When a shift cable pulls a derailleur's steel link round, this part leads the cable onto the link without a kink and turns with it through 61 degrees. From the link's pivot on the flange's outer face (y along the link, z outward), the 3.95 mm pivot pin has a 6.6 mm head seated at z 3, and a 3.5 mm pin stands 2 mm out of the flange at (-7.5, -3.6). The 1.2 mm cable, pulled with up to 150 N, arrives from the -x side about 2 mm below the face, on a lever of about 20 mm, and must leave straight from (10.9, -2.8, 0.6) toward a clamp at (2.7, 17.3, 0.6); 300,000 a year, in wet and grit.

A lever of 20 mm and a gentle bend lead to a sheave of 13 mm radius, with its centre set 7.8 mm off the pivot. The groove covers 162 degrees, which supports the cable at both ends of the link's turn. It is tilted 9 degrees, so that it takes the cable below the flange's outer face and lets it go level with the clamp.

The cable leaves on a lever of only 9 mm, so 150 N tries to turn the fin on its pin with 150 x (20 - 9) = 1.7 N m. The 3.5 mm pin, 8.3 mm from the pivot, takes this as 200 N. On a lug 2 mm thick that is 29 MPa, which PA6-GF30 carries.

The fin is moulded with its parting on the flat back; a slide forms the groove. A pocket from behind keeps the walls even, a 9 mm recess takes the pin's head, and a thin horn covers the cable's way in.

CAD program (FreeCAD, mm):

```python
"""Fin."""

import math

import FreeCAD as App
import Part
from FreeCAD import Vector

DRAFT = 1
SHEET = 2
PIN_BORE = 4
KEY, KEY_D, KEY_LUG_R = Vector(-7.5, -3.6, 0), 3.5, 4.5  # the spring pin that turns the fin with the link
CABLE_D = 1.2
CABLE_ANGLE = 22
FIN_H, FIN_HUB_R, FIN_R, FIN_CENTRE = 6.5, 5.8, 22.5, Vector(-1.5, 5.5, 0)
FIN_SEAT_D, FIN_FLOOR = 9, 3
# the blade, whose first and last corners lie inside the hub
FIN_PLAN = [(5.56, 1.08), (7.8, -9, 10), (16, -18), (0, -30), (-22, -11.5), (-5, -11.2, 6), (-5.77, -0.42)]
FIN_CROWN = [(13, FIN_H + 0.4), (FIN_R - 3, FIN_H - 0.2, 10), (FIN_R + 0.5, FIN_H - 2), (FIN_R + 0.5, 9), (13, 9)]
FIN_HORN = [(-8, -11.5), (-12, -6.5, 0.6), (-14.6, -6.6, 0.6), (-13.6, -9, 0.5), (-18.5, -10, 1), (-12.5, -14.3), (-10, -13)]
FIN_POCKET = [(-2.3, -7, 1), (5.8, -7, 1), (7, -12.3, 1), (0, -14.5, 6), (-5, -14, 1), (-2.3, -11, 2)]
HORN_T = 1.8
SHEAVE_AT, SHEAVE_R, SHEAVE_FROM = (-1.2, -7.7), 13, 220  # to the cable's centre
SHEAVE_TILT = 9  # the groove climbs from where the cable arrives to the level of the clamp
SHEAVE_RIM, SHEAVE_W = SHEAVE_R + 0.3, 1.9  # a plain arc, which stands up to 4 mm beyond the blade's edge
SHEAVE = [(9, 3), (10.2, -SHEAVE_W), (SHEAVE_RIM, -SHEAVE_W), (SHEAVE_RIM, SHEAVE_W), (9, 5.3)]
SHEAVE_GROOVE = [(50, -3), (SHEAVE_R - CABLE_D / 2, -0.7, 0.6), (SHEAVE_R - CABLE_D / 2, 0.7, 0.6), (50, 3)]
SHEAVE_ROOF = [(4, -1), (10.5, -1), (9, 5.3), (4, 5.3)]
X, Y, Z = Vector(1, 0, 0), Vector(0, 1, 0), Vector(0, 0, 1)
SHEAVE_END = (
    App.Placement(Vector(SHEAVE_AT[0], SHEAVE_AT[1], 0), App.Rotation(Z, CABLE_ANGLE))
    * App.Placement(Vector(SHEAVE_R, 0, CABLE_D / 2), App.Rotation())
)  # in the fin, y toward the clamp
ON_SHEAVE = (
    SHEAVE_END
    * App.Placement(Vector(0, 0, 0), App.Rotation(Y, -SHEAVE_TILT))
    * App.Placement(Vector(-SHEAVE_R, 0, 0), App.Rotation())
)  # in the fin, the groove's plane and centre


def outline(corners, up=Y):
    """A polygon with rounded corners."""
    points = [X * c[0] + up * c[1] for c in corners]
    ends = []  # where each corner's arc begins, passes and ends
    for i, corner in enumerate(corners):
        back = (points[i - 1] - points[i]).normalize()
        ahead = (points[(i + 1) % len(points)] - points[i]).normalize()
        radius = corner[2] if len(corner) > 2 else 0
        half = back.getAngle(ahead) / 2
        reach = radius / math.tan(half)
        middle = points[i] + (back + ahead).normalize() * (radius / math.sin(half) - radius)
        ends.append((points[i] + back * reach, middle, points[i] + ahead * reach, radius))

    edges = []
    last = ends[-1][2]
    for start, middle, end, radius in ends:
        edges.append(Part.LineSegment(last, start).toShape())
        if radius:
            edges.append(Part.Arc(start, middle, end).toShape())
        last = end
    return Part.Wire(edges)


def drafted(wire, height):
    """A prism that narrows upward."""
    top = wire.makeOffset2D(-height * math.tan(math.radians(DRAFT)))
    return Part.makeLoft([wire, top.translated(Z * height)], True, True)


def sheave(corners):
    """A section in (r, z), turned through the arc on which the cable lies."""
    segment = Part.Face(outline(corners, Z)).revolve(
        Vector(0, 0, 0), Vector(0, 0, -1), 360 + CABLE_ANGLE - SHEAVE_FROM
    )
    segment.Placement = ON_SHEAVE
    return segment


def drill(diameter, at, depth):
    """A hole down from the top of the hub."""
    return Part.makeCylinder(diameter / 2, depth, at + Z * FIN_H, Vector(0, 0, -1))


disc = Part.Face(Part.Wire(Part.makeCircle(FIN_R, FIN_CENTRE)))
blank = Part.Face(outline(FIN_PLAN)).common(disc).Faces[0].extrude(Z * FIN_H)
# round the blade's two tips
for tip, radius in ((max, 2), (min, 0.5)):
    uprights = [e for e in blank.Edges if e.BoundBox.ZLength > FIN_H / 2]
    blank = blank.makeFillet(radius, [tip(uprights, key=lambda e: e.CenterOfMass.x)])
plan = min(blank.Faces, key=lambda f: f.CenterOfMass.z).OuterWire

hub = Part.makeCone(FIN_HUB_R, FIN_HUB_R - FIN_H * math.tan(math.radians(DRAFT)), FIN_H)
crown = Part.Face(outline(FIN_CROWN, Z)).revolve(Vector(0, 0, 0), Z, 360).translated(FIN_CENTRE)
horn = Part.Face(outline(FIN_HORN)).extrude(Z * HORN_T)  # covers the cable's way in

along = Vector(KEY).normalize() * KEY_LUG_R
side = Z.cross(along)
key_lug = Part.Face(
    Part.Wire(
        [
            Part.LineSegment(side, KEY + side).toShape(),
            Part.Arc(KEY + side, KEY + along, KEY - side).toShape(),
            Part.LineSegment(KEY - side, side * -1).toShape(),
            Part.Arc(side * -1, along * -1, side).toShape(),
        ]
    )
).extrude(Z * SHEET)
roof = sheave(SHEAVE_ROOF).common(Part.makeBox(100, 100, 50, Vector(-50, -50, 0)))
fin_pocket = drafted(outline(FIN_POCKET), FIN_FLOOR + 1).translated(Vector(0, 0, -1))

fin = drafted(plan, FIN_H).fuse(hub).cut(crown)
for part in (horn, key_lug, roof, sheave(SHEAVE)):
    fin = fin.fuse(part)
for tool in (
    fin_pocket,
    sheave(SHEAVE_GROOVE),
    drill(PIN_BORE, Vector(0, 0, 0), 20),
    drill(FIN_SEAT_D, Vector(0, 0, 0), FIN_H - FIN_FLOOR),
    drill(KEY_D, KEY, 20),
):
    fin = fin.cut(tool)

result = fin.removeSplitter()
Part.show(result)
```
